A claw's power board hangs under its base plate; this part shields it and keeps tugs on the supply lead off its solder. Datum: board's lower face, x outward, z down; mm.
- Board: 1.6 thick, 4 below the plate; 56 wide, inner edge x = −14.5, inner corners cut 9 at 60°, along two servos 4.6 away, corners rounded 3, outer edge radius 66 about x = −52. Plate rim: radius 68.
- M2.5×12 screws into the plate: (−7, ±22.5), (4.5, ±24.3); heads 4.5 × 2.5.
- Six sockets, 12.4 × 4.9, at x = −6.8, 6 apart. Lamp: (8.5, −14).
- Inlet: mouth x = 15.3, 9.9 long, 18.65 wide, 7.4 high, bare leads behind, back to x = 3.06. Its latched plug stands out 7 and needs 7 more to unplug.
- Lead: 7 mm jacket on z = 3.7; the wires nearest the board reach z = 1.45. 60 N along, 30 N across.
- 30 a year.

Tray, hood and lead grip are one piece, so a tug runs from the jacket through the four screws into the plate. Printing in PA12 powder allows that shape without a mould.

The tray has 1.6 mm walls, 0.4 mm off the board, and ends flush with the plate's rim. Its floor is 4.4 mm thick to carry the tug, with the screw heads sunk in it. A hood covers the inlet's bare leads.

Two arms pass the plug and meet in a saddle on the lead's own axis. It begins at x = 30, which leaves the plug 7.7 mm for its 7 mm stroke. The arms fall away beside the plug so that fingers reach the latch. A 4.8 mm cable tie round the saddle's neck draws the jacket into a 0.6 mm dip. The outer cradle has full cheeks against sideways tugs; the inner one stops at z = 1, short of the wires.

I estimate 36 MPa at the neck against the nylon's 42, so the grip needs a pull test.

The model, in build123d:

```python
"""Hub cover. A tray over the board, with its rim on the plate and a yoke for the supply lead; z = 0 lies on the board's socket side.

On the claw z points down; top, lower, under and over in these comments are as drawn, with z up."""

from math import cos, radians, sin
from build123d import *

PLATE_D = 136
PLATE_EDGE = 0.5
HUB_R = 52
BOARD_IN, BOARD_W, BOARD_T, BOARD_CUT, BOARD_R = -14.5, 56, 1.6, 9, 3  # its inner edge, cut corners and fillets
BOARD_CUT_ANGLE = 60  # the cut corners run along the servos
BOARD_HOLES = [(x, side * y) for x, y in ((-7, 22.5), (4.5, 24.3)) for side in (-1, 1)]
HUB_PORT_X, HUB_PORT_PITCH = -6.8, 6
HUB_PORTS = {port: (HUB_PORT_X, (k - 2.5) * HUB_PORT_PITCH) for k, port in enumerate(("rear J1", "rear J2", "left J2", "left J1", "right J2", "right J1"))}
PILOT_LAMP_AT, PILOT_LAMP_HOLE = (8.5, -14), 4.6
SPACER_H = 4
COVER_WALL, COVER_PLAY = 1.6, 0.4
DECK, DECK_SINK_D = 4.4, 5.2  # the cover's top takes a tug on the supply lead to the four screws, which are sunk in it
BOARD_RIM = PLATE_D / 2 - COVER_WALL - COVER_PLAY  # the outer edge's radius: the cover's tray ends flush with the plate
HOOD_IN, HOOD_OUT = 2.5, 8.5  # the cover's hood over the inlet's bare leads
YOKE_W, YOKE_R = 54, 1.5  # its width abreast of the hood's edge, from where it closes in to the saddle
GRIP_X, GRIP_L, GRIP_W = 34.5, 9, 11  # the saddle stands clear of the plug's 7 mm stroke
WINDOW_END, WINDOW_CUT = 28, 6  # the opening between its arms
NECK_L, NECK_DIP = 5, 0.6  # the tie lies in this neck, and draws the lead into the dip between the saddle's two cradles
CRADLE_TOP = 1  # the inner cradle ends under the plug's lower row of wires, which pass over it on the plug's stroke
SUPPLY_D = 7  # the lead's jacket, over ten wires of 1.5
GRIP_TIE_T = 1.3
INLET_X = 15.3
INLET_W = 18.65
INLET_H = 7.4
INLET_AXIS = INLET_H / 2  # above the board
SOCKET_L = 12.4
SOCKET_W = 4.9
FREE_M25 = 2.9


def polar(r, angle):
    return r * cos(radians(angle)), r * sin(radians(angle))


def cut_corners(x0, x1, width, cut0, cut1):
    """A rectangle along x with its corners cut off."""
    half = [(x1, width / 2 - cut1), (x1 - cut1, width / 2), (x0 + cut0, width / 2), (x0, width / 2 - cut0)]
    return half + [(x, -y) for x, y in reversed(half)]


def hub_outline(grow=0):
    """The board's outline, grown all round: the plate's rim outside, and two corners cut along the servos inside."""
    run, rise = polar(BOARD_CUT, BOARD_CUT_ANGLE)
    half = [(BOARD_IN, BOARD_W / 2 - rise), (BOARD_IN + run, BOARD_W / 2), (BOARD_RIM, BOARD_W / 2)]
    with BuildSketch(mode=Mode.PRIVATE) as outline:
        Polygon(*[(x, -y) for x, y in half], *reversed(half), align=None)
        with Locations((-HUB_R, 0)):
            Circle(BOARD_RIM, mode=Mode.INTERSECT)
        fillet(outline.vertices().filter_by(lambda corner: abs(corner.Y) > BOARD_R), BOARD_R)
        if grow:
            offset(amount=grow)
    return outline.sketch


depth, room_w, room_h = BOARD_T + SPACER_H, INLET_W + 2 * COVER_PLAY, INLET_H + COVER_PLAY
hood_back, grip_in, grip_out = HOOD_IN - COVER_WALL, GRIP_X - GRIP_L / 2, GRIP_X + GRIP_L / 2
arm = [(HOOD_OUT, YOKE_W / 2), (GRIP_X - NECK_L / 2, GRIP_W / 2), (grip_out, GRIP_W / 2)]
with BuildPart() as cover:
    with BuildSketch(Plane.XY.offset(-depth)) as plan:
        add(hub_outline(COVER_PLAY + COVER_WALL))
        Polygon(*[(x, -y) for x, y in arm], *reversed(arm), align=None)
        fillet(plan.vertices().group_by(Axis.X)[-1], YOKE_R)
    extrude(amount=depth + DECK)
    chamfer(cover.edges().group_by(Axis.Z)[-1], PLATE_EDGE)
    with BuildSketch():
        add(hub_outline(COVER_PLAY))
    extrude(amount=-depth, mode=Mode.SUBTRACT)
    with Locations((hood_back, 0)):
        Box(HOOD_OUT - hood_back, room_w + 2 * COVER_WALL, room_h + COVER_WALL, align=(Align.MIN, Align.CENTER, Align.MIN))
    with Locations((HOOD_IN, 0, -COVER_PLAY)):  # room for the inlet and for the plug's stroke
        Box(grip_in - HOOD_IN, room_w, room_h + COVER_PLAY, align=(Align.MIN, Align.CENTER, Align.MIN), mode=Mode.SUBTRACT)
    with BuildSketch(Plane.XZ):  # the arms fall away beside the plug's back, for the fingers, and the inner cradle stays low, for the wires
        Polygon((INLET_X, DECK), (WINDOW_END, -COVER_PLAY), (grip_in, -COVER_PLAY), (grip_in, CRADLE_TOP), (GRIP_X, CRADLE_TOP), (GRIP_X, DECK), align=None)
    extrude(amount=YOKE_W, both=True, mode=Mode.SUBTRACT)
    with BuildSketch() as window:  # open under inlet and plug, where the board's warm air leaves
        Polygon(*cut_corners(HOOD_IN, WINDOW_END, room_w, WINDOW_CUT, WINDOW_CUT), align=None)
        fillet(window.vertices(), YOKE_R)
    extrude(amount=-depth, mode=Mode.SUBTRACT)
    with BuildSketch(Plane.YZ.offset(GRIP_X)):  # the saddle
        with Locations((0, INLET_AXIS + SUPPLY_D / 2)):
            SlotCenterToCenter(SUPPLY_D, SUPPLY_D, rotation=90)
    extrude(amount=GRIP_L / 2, both=True, mode=Mode.SUBTRACT)
    with BuildSketch(Plane.YZ.offset(GRIP_X)):  # the neck
        Rectangle(YOKE_W, 2 * depth)
        with Locations((0, -depth)):
            RectangleRounded(SUPPLY_D, depth + INLET_AXIS - SUPPLY_D / 2 - NECK_DIP, GRIP_TIE_T, align=(Align.CENTER, Align.MIN), mode=Mode.SUBTRACT)
    extrude(amount=NECK_L / 2, both=True, mode=Mode.SUBTRACT)
    with BuildSketch():
        with Locations((HUB_PORT_X, 0)):
            Rectangle(SOCKET_L + 2 * COVER_PLAY, (len(HUB_PORTS) - 1) * HUB_PORT_PITCH + SOCKET_W + 2 * COVER_PLAY)
        with Locations(PILOT_LAMP_AT):
            Circle(PILOT_LAMP_HOLE / 2)
    extrude(amount=DECK, mode=Mode.SUBTRACT)
    with Locations(*[(x, y, DECK) for x, y in BOARD_HOLES]):
        CounterBoreHole(FREE_M25 / 2, DECK_SINK_D / 2, DECK - COVER_WALL, DECK)

result = cover.part
```
